At each corner of a closed instrument box, a sheet flange of the cover has to be tied to the edge of an inner deck. Design the piece between them.

Heights are from the top of the base plate, on which the piece may stand. The flange's inner face lies 4.7 mm outside the deck's edge. Its flat part is 11.5 mm wide, and the flange's hole line runs 5.7 mm from its free edge. Two M3 screws come through the flange at heights 12 and 119.5. The deck's edge offers one M2.5 thread on the same line at height 90.75. The underside of the cover's top is at 132.3.

The flange must lie flat against the piece. The load is only the light cover and its handling. Indoor clean air; 800 a year.

The gap sets the thickness at 4.7 mm, which is also enough for M3 threads straight through, so no nuts are needed behind the cover. A plain 6061 bar 10 mm wide stays on the 11.5 mm flat and clear of the bend. It is 125.5 mm long: it stands on the base plate, reaches past the upper screw and ends 6.8 mm below the cover's top.

The M2.5 screw to the deck sits under the flange, so its head is countersunk flush. One screw is enough, since the bar's foot rests on the base and the cover holds it at two more points.

I mill holes and outline from flat bar, then face it to thickness, because the thickness decides whether the flange lies flat. Nickel plating finishes it.

The part in FreeCAD (millimetres):

```python
"""Flange bar. Y is up and starts at the underside of the base plate, 6.5 below the brief's datum; z = 0 is the face on the deck's edge."""

import FreeCAD as App
import Part
from FreeCAD import Vector

CLEARANCE = {1.6: 1.8, 2: 2.4, 2.5: 2.9, 3: 3.4, 4: 4.5}
SUNK_HEAD = {1.6: 3, 2: 4.48, 2.5: 5.6}  # diameter: ISO 7046 for M1.6, else ISO 10642
WIDTH = 152
PLATE = 6.5
SHEET = 1.2
INNER_Y = WIDTH / 2 - PLATE
COVER_Y = 75.4
DECK_LOW = 94
FLANGE_ZS = (18.5, 126)
BAR_W, BAR_T, BAR_TOP, BAR_SCREW_Z = 10, COVER_Y - SHEET - INNER_Y, 132, DECK_LOW + PLATE / 2


def bore(shape, places, d, depth):
    for p in places:
        shape = shape.cut(Part.makeCylinder(d / 2, depth, p - Vector(0, 0, depth)))
    return shape


def countersunk(shape, places, size, through):
    shape = bore(shape, places, CLEARANCE[size], through)
    depth = (SUNK_HEAD[size] - CLEARANCE[size]) / 2
    for p in places:
        shape = shape.cut(Part.makeCone(CLEARANCE[size] / 2, SUNK_HEAD[size] / 2, depth, p - Vector(0, 0, depth)))
    return shape


bar = Part.makeBox(BAR_W, BAR_TOP - PLATE, BAR_T, Vector(-BAR_W / 2, PLATE, 0))
bar = bore(bar, [Vector(0, z, BAR_T) for z in FLANGE_ZS], 3, BAR_T)
bar = countersunk(bar, [Vector(0, BAR_SCREW_Z, BAR_T)], 2.5, BAR_T)

result = bar
Part.show(result)
```
